- Foot of a climbing robot and lower half of its ball-shaped leg. Twenty a year.
- Datum: climbing surface and swivel axis.
- Electromagnet, 20 × 15 mm, M3 in its back, 88 N. It hangs 0.15 above the surface and slides down onto the steel. A soft pad, 1.5 thick and squeezed to 1.05, lies on its back; a 7 mm cushion carries its screw at height 18.6.
- On its side: a thermal switch 0.9 thick, opening at 77 °C, and two 1 mm leads, which go up into the leg.
- Grip ring underneath: 40.4 outside, 36.4 inside, 0.5 thick.
- Ball bearing, 32 outside, 4 wide, underside at 27.7. Its outer ring must stand 0.1 proud; a clamp ring holds it by four 2 mm screws at radius 19.
- Servo horn, 32 long, 1.5 thick, underside at 23.8, turns this part with up to 0.56 N m.
- The upper half ball, 54.4 across, centre at 41.3, starts at 41.6.

The magnet may reach 77 °C before its switch opens, so the shell is ASA. It prints sole down and slightly full. One milling set-up then cuts the bearing's seat, shoulder and forks, so that they share an axis.

The sole flares to 40.8 mm to back the grip ring, since a wide edge resists peeling. A 24 mm neck leaves about 1.7 mm of wall round the magnet's pocket. The roof above it is 2.4 mm thick and takes the cushion's force. A rib on one side makes room for the switch and leads.

Above, a bowl with a 1.2 mm wall ends at 41.0 mm, 0.6 mm short of the upper half. The seat is 31.96 mm across, a light press, and 3.9 mm deep, which leaves the ring 0.1 mm proud. Bosses stand under the four screws. Two forks grip the horn's ends at about 13 mm radius: 560 / 26 = 22 N each. The bearing, not the horn, carries the tilt.

CAD program (build123d, mm):

```python
"""Foot shell. Bowl, neck and foot about the swivel axis; z = 0 is the climbing surface, +x the side of the lead rib."""

import math
from build123d import *

HORN_L, HORN_HUB, HORN_ROOT, HORN_TIP, HORN_T = 32, 7, 6, 4, 1.5
HORN_FACE = 16.7
HORN_PLAY = 0.3
TAP_PILOT = 1.6
TAP_MEDIUM = 6
LEAD_IN = 0.3  # chamfer at the mouths of the bearing's seat and the forks
BOLT_CLEAR = 3.4
BALL_R, BALL_Z, BALL_WALL, BALL_GAP = 27.2, 41.3, 1.2, 0.6
LOWER_Z = BALL_Z - BALL_GAP / 2
FOOT_R, FOOT_EDGE, FLARE_Z, NECK_R = 20.4, 0.9, 9.4, 12
FLARE_BLEND, BALL_BLEND = 2, 1
GRIP_R, GRIP_W, GRIP_T = 20.2, 2, 0.5  # thin rubber ring under the rim
BOWL_FLOOR_Z, FLARE_WALL = 18.6, 1.4
GUTTER_W = 1.2  # narrow wedges end in a flat this wide, which the nozzle can follow
RIB_R, RIB_W, RIB_Z = 14.4, 6, 15.6
LEAD_SLOT_W, LEAD_HOLE_R, LEAD_HOLE_D, LEAD_WINDOW_Z = 3.6, 16.6, 3, 26
MAGNET_D, MAGNET_H, MAGNET_PLAY, MAGNET_LEAD_Z, POLE_Z = 20, 15, 0.6, 11, 0.15
FOAM_T = 1.5
FOAM_SQUEEZE = 0.45
MAGNET_TOP = POLE_Z + MAGNET_H
POCKET_Z = MAGNET_TOP + FOAM_T - FOAM_SQUEEZE
RACE_D = 32
RACE_W = 4
RACE_Z = 27.7
RACE_TOP = RACE_Z + RACE_W
RACE_SEAT_D = RACE_D - 0.04
SEAT_STOCK = 0.04
RACE_SHOULDER, RACE_WALL, RACE_BOSS_D = 0.8, 1.8, 5.6
RACE_NIP = 0.1  # the bearing's outer ring stands this much proud of its seat; its clamp ring dishes like a disc spring until the ears seat, and then presses with about 150 N
RACE_SEAT_TOP = RACE_TOP - RACE_NIP
CLAMP_T = 1.5
CLAMP_W = 3
CLAMP_SCREWS = 4
OUTER_SCREW_R = 19
SWIVEL_Z = 40.5
FORK_R, FORK_W, FORK_PLAY, FORK_SLOT_W = 10, 8, 0.1, 5.4  # two forks take the ends of the horn, which comes down through grooves in the bearing's seat
FORK_Z, FORK_TOP, FORK_L = SWIVEL_Z - HORN_FACE - HORN_PLAY, SWIVEL_Z - HORN_FACE + HORN_T + FORK_PLAY, HORN_L + 2 * HORN_PLAY
CLAMP_PILOT = TAP_MEDIUM - CLAMP_T + 0.6
BASE = (Align.CENTER, Align.CENTER, Align.MIN)


def level(z):
    return Plane.XY.offset(z)


def ball_radius(z, r=BALL_R):
    return math.sqrt(r**2 - (z - BALL_Z) ** 2)


def ball_rise(radius, r=BALL_R):
    return math.sqrt(r**2 - radius**2)


def horn_outline(play=0.0, length=HORN_L):
    """The two-arm horn seen along its shaft."""
    tip_x, tip_r, root = (length - HORN_TIP) / 2 - play, HORN_TIP / 2 + play, HORN_ROOT / 2 + play
    with BuildSketch() as outline:
        Polygon((tip_x, tip_r), (0, root), (-tip_x, tip_r), (-tip_x, -tip_r), (0, -root), (tip_x, -tip_r), align=None)
        with Locations((tip_x, 0), (-tip_x, 0)):
            Circle(tip_r)
        Circle(HORN_HUB / 2 + play)
    return outline.sketch


def clamp_screws(radius):
    return [Rot(0, 0, 360 * (k + 0.5) / CLAMP_SCREWS) * Pos(radius, 0) for k in range(CLAMP_SCREWS)]


inner_r, neck_top = BALL_R - BALL_WALL, BALL_Z - ball_rise(NECK_R)
seat_r, shoulder_r, room_r = RACE_SEAT_D / 2, RACE_D / 2 - RACE_SHOULDER, RACE_D / 2 + 0.2
pocket_r, slope = (MAGNET_D + MAGNET_PLAY) / 2 + SEAT_STOCK, math.atan2(FLARE_Z - FOOT_EDGE, FOOT_R - NECK_R)
hollow_z = FLARE_Z - FLARE_WALL / math.cos(slope) + (NECK_R - pocket_r) * math.tan(slope)
gutter_z, buttress_z = (BALL_Z - ball_rise(r + GUTTER_W, inner_r) for r in (RACE_D / 2 + RACE_WALL, OUTER_SCREW_R + RACE_BOSS_D / 2))
with BuildPart() as part:
    with BuildSketch(Plane.XZ) as section:
        with BuildLine():
            Polyline((0, BOWL_FLOOR_Z), (0, GRIP_T), (FOOT_R, GRIP_T), (FOOT_R, FOOT_EDGE), (NECK_R, FLARE_Z), (NECK_R, neck_top))
            RadiusArc((NECK_R, neck_top), (ball_radius(LOWER_Z), LOWER_Z), -BALL_R)
            Line((ball_radius(LOWER_Z), LOWER_Z), (ball_radius(LOWER_Z, inner_r), LOWER_Z))
            RadiusArc((ball_radius(LOWER_Z, inner_r), LOWER_Z), (ball_radius(BOWL_FLOOR_Z, inner_r), BOWL_FLOOR_Z), inner_r)
            Line((ball_radius(BOWL_FLOOR_Z, inner_r), BOWL_FLOOR_Z), (0, BOWL_FLOOR_Z))
        make_face()
        fillet(section.vertices().sort_by_distance((NECK_R, FLARE_Z))[0], FLARE_BLEND)
        fillet(section.vertices().sort_by_distance((NECK_R, neck_top))[0], BALL_BLEND)
    revolve(axis=Axis.Z)

    # Seat of the 6705 bearing's outer ring, with the bosses of its clamp ring, and the forks that the swivel horn drives
    with BuildPart():
        with BuildSketch(level(BOWL_FLOOR_Z)) as seat:
            Circle(RACE_D / 2 + RACE_WALL)
            with Locations(*clamp_screws(0)):
                SlotCenterToCenter(2 * OUTER_SCREW_R, RACE_BOSS_D)
            fillet([corner for corner in seat.vertices() if Vector(corner).length < OUTER_SCREW_R and abs(corner.Y) > CLAMP_W], 1)
        extrude(amount=RACE_SEAT_TOP - BOWL_FLOOR_Z)
        with Locations((0, 0, BOWL_FLOOR_Z)):
            Cylinder(BALL_R, gutter_z - BOWL_FLOOR_Z, align=BASE)
            with Locations(*clamp_screws(OUTER_SCREW_R)):
                Box(BALL_R / 2, RACE_BOSS_D, buttress_z - BOWL_FLOOR_Z, align=BASE)
        with BuildSketch(Plane.XZ):
            Polygon((0, BOWL_FLOOR_Z), (room_r, BOWL_FLOOR_Z), (room_r, RACE_Z - 2.4), (shoulder_r, RACE_Z - 1.4), (shoulder_r, RACE_Z), (seat_r, RACE_Z),
                    (seat_r, RACE_SEAT_TOP - LEAD_IN), (seat_r + LEAD_IN, RACE_SEAT_TOP), (0, RACE_SEAT_TOP), align=None)
        revolve(axis=Axis.Z, mode=Mode.SUBTRACT)
        with BuildSketch(level(BOWL_FLOOR_Z)):
            Rectangle(FORK_W, RACE_D + RACE_WALL)
            Rectangle(FORK_W, 2 * FORK_R, mode=Mode.SUBTRACT)
        extrude(amount=FORK_TOP - BOWL_FLOOR_Z)
        with BuildSketch(level(FORK_TOP)):
            Rectangle(FORK_W, RACE_D + RACE_WALL)
            Circle(shoulder_r, mode=Mode.SUBTRACT)
        extrude(amount=RACE_Z - FORK_TOP)
        with BuildSketch(level(FORK_TOP)):
            RectangleRounded(FORK_SLOT_W, FORK_L + 2 * (LEAD_IN + FORK_PLAY), 2)
        extrude(amount=BALL_R, mode=Mode.SUBTRACT)
        Box(BALL_R, LEAD_SLOT_W, LEAD_WINDOW_Z, align=(Align.MIN, Align.CENTER, Align.MIN), mode=Mode.SUBTRACT)
        with Locations((0, 0, BALL_Z)):
            Sphere(BALL_R - BALL_WALL / 2, mode=Mode.INTERSECT)
    with Locations((0, 0, RACE_SEAT_TOP)), Locations(*clamp_screws(OUTER_SCREW_R)):
        Hole(TAP_PILOT / 2, CLAMP_PILOT)
    pocket = Rot(0, 0, 90) * horn_outline(FORK_PLAY, FORK_L)
    extrude(level(FORK_Z) * pocket, FORK_TOP - FORK_Z, dir=(0, 0, 1), mode=Mode.SUBTRACT)
    extrude(level(FORK_TOP - LEAD_IN) * pocket, LEAD_IN, dir=(0, 0, 1), taper=-45, mode=Mode.SUBTRACT)

    # Rib on the neck, with room for the thermal cut-out and the way for the magnet's leads
    with BuildSketch(level(GRIP_T)), Locations((RIB_R, 0)):
        RectangleRounded(RIB_R - MAGNET_D / 2 + 2, RIB_W, 1, align=(Align.MAX, Align.CENTER))
    extrude(amount=RIB_Z - GRIP_T)
    Box(RIB_R - 1.6, LEAD_SLOT_W, MAGNET_LEAD_Z, align=(Align.MIN, Align.CENTER, Align.MIN), mode=Mode.SUBTRACT)
    with Locations((0, 0, MAGNET_LEAD_Z - 1.5)):
        Box(RIB_R, LEAD_SLOT_W, 4.4, align=(Align.MIN, Align.CENTER, Align.MIN), mode=Mode.SUBTRACT)
    with Locations((LEAD_HOLE_R, 0, RIB_Z + 1)):
        Cylinder(LEAD_HOLE_D / 2, 8, align=BASE, mode=Mode.SUBTRACT)

    # The flare is hollow, and leads into the pocket for the 20 x 15 magnet and its pad; above it, the M3 screw hole
    with Locations((0, 0, GRIP_T)):
        Cone(GRIP_R - GRIP_W - 0.2, pocket_r, hollow_z - GRIP_T, align=BASE, mode=Mode.SUBTRACT)
    Cylinder(pocket_r, POCKET_Z, align=BASE, mode=Mode.SUBTRACT)
    Cylinder(BOLT_CLEAR / 2, BOWL_FLOOR_Z, align=BASE, mode=Mode.SUBTRACT)

result = part.part
```
